Please design the seal between a rover's lid and its painted deck. It keeps out dust and stops rattles; the hull is ventilated, so it needn't be watertight.

Datum: centreline for x, mid-wheelbase for y (rearward), deck top for height.
- Deck: flat to x ±144, then an outside bend of 6 mm radius down to x ±150. It runs from y -63 to 280.
- Lid edge: 3.4 mm above the deck once screwed down. Sides stand at x 144 to 146, the rear wall at y 276 to 278, the front's lower corner at y -58.5.
- Mounting blocks stand on the deck inside the lid, right up to its side and rear walls; the foremost begin at y -55.4.
- A cable tunnel 100 mm wide passes under the front edge and ends at y -44.

The lid comes off for service. Yearly need: one.

One soft frame can follow the whole edge. It is self-adhesive foam, so it stays on the deck when the lid comes off. Laser cutting needs no die, which a single piece couldn't repay.

The foam is 5 mm thick and is squeezed to 3.4 mm, about a third. The blocks reach the lid's walls, so the frame starts at the walls' inner faces and widens outward: 5 mm at the sides, 4 mm at the rear. The front strip is 5.5 mm wide and lies under the sloping edge. A 101 mm gap lets the tunnel through with 0.5 mm each side.

The side strips lie over the deck's bend. Under the lid's outer face the deck has already dropped 0.3 mm, so the squeeze there falls to about a quarter. That is enough against dust and rattle, but it wouldn't make a water seal.

The model, in build123d:

```python
"""Lid gasket. A foam frame under the lid's edge, against dust and rattle. The hull isn't sealed: the fan blows in at the tail, and the air leaves by the lid's slots and the cable tunnel."""

import math
from build123d import *

Z = Vector(0, 0, 1)


def sin(angle):
    return math.sin(math.radians(angle))


def tan(angle):
    return math.tan(math.radians(angle))


RIDGE_Y = -63
TAIL_Y = 280
STEP_HALF = 50
STEP_END = -44
LID_T = 2
LID_HALF = 146
LID_FRONT = -60
LID_REAR = 278
GASKET_T, GASKET_W = 5, 5


def outline(points):
    """A flat face through (x, y) or (x, y, corner radius) points."""
    runs = []
    for k, point in enumerate(points):
        here, radius = Vector(*point[:2]), point[2] if len(point) > 2 else 0
        back, on = ((Vector(*points[i % len(points)][:2]) - here).normalized() for i in (k - 1, k + 1))
        half = back.get_angle(on) / 2
        reach = radius / tan(half)
        runs.append([here + back * reach, here + (back + on).normalized() * (radius / sin(half) - radius), here + on * reach] if radius else [here])
    edges = []
    for run, following in zip(runs, runs[1:] + runs[:1]):
        edges += [Edge.make_three_point_arc(*run)] if len(run) > 1 else []
        edges += [Edge.make_line(run[-1], following[0])] if (run[-1] - following[0]).length > 1e-6 else []
    face = Face(Wire(edges))
    return face if face.normal_at().Z > 0 else -face


def along_z(face, start, end, mode=Mode.ADD):
    extrude(Plane.XY.offset(start) * face, end - start, dir=Z, mode=mode)


def panel(u0, u1, v0, v1, radius=0):
    return outline([(u0, v0, radius), (u1, v0, radius), (u1, v1, radius), (u0, v1, radius)])


inside = LID_HALF - LID_T
with BuildPart() as gasket:
    along_z(panel(-inside - GASKET_W, inside + GASKET_W, LID_FRONT - 2, TAIL_Y, 3), 0, GASKET_T)
    along_z(panel(-inside, inside, LID_FRONT + GASKET_W - 1.5, LID_REAR - LID_T), 0, GASKET_T, Mode.SUBTRACT)
    along_z(panel(-STEP_HALF - 0.5, STEP_HALF + 0.5, RIDGE_Y, STEP_END), 0, GASKET_T, Mode.SUBTRACT)

result = gasket.part
```
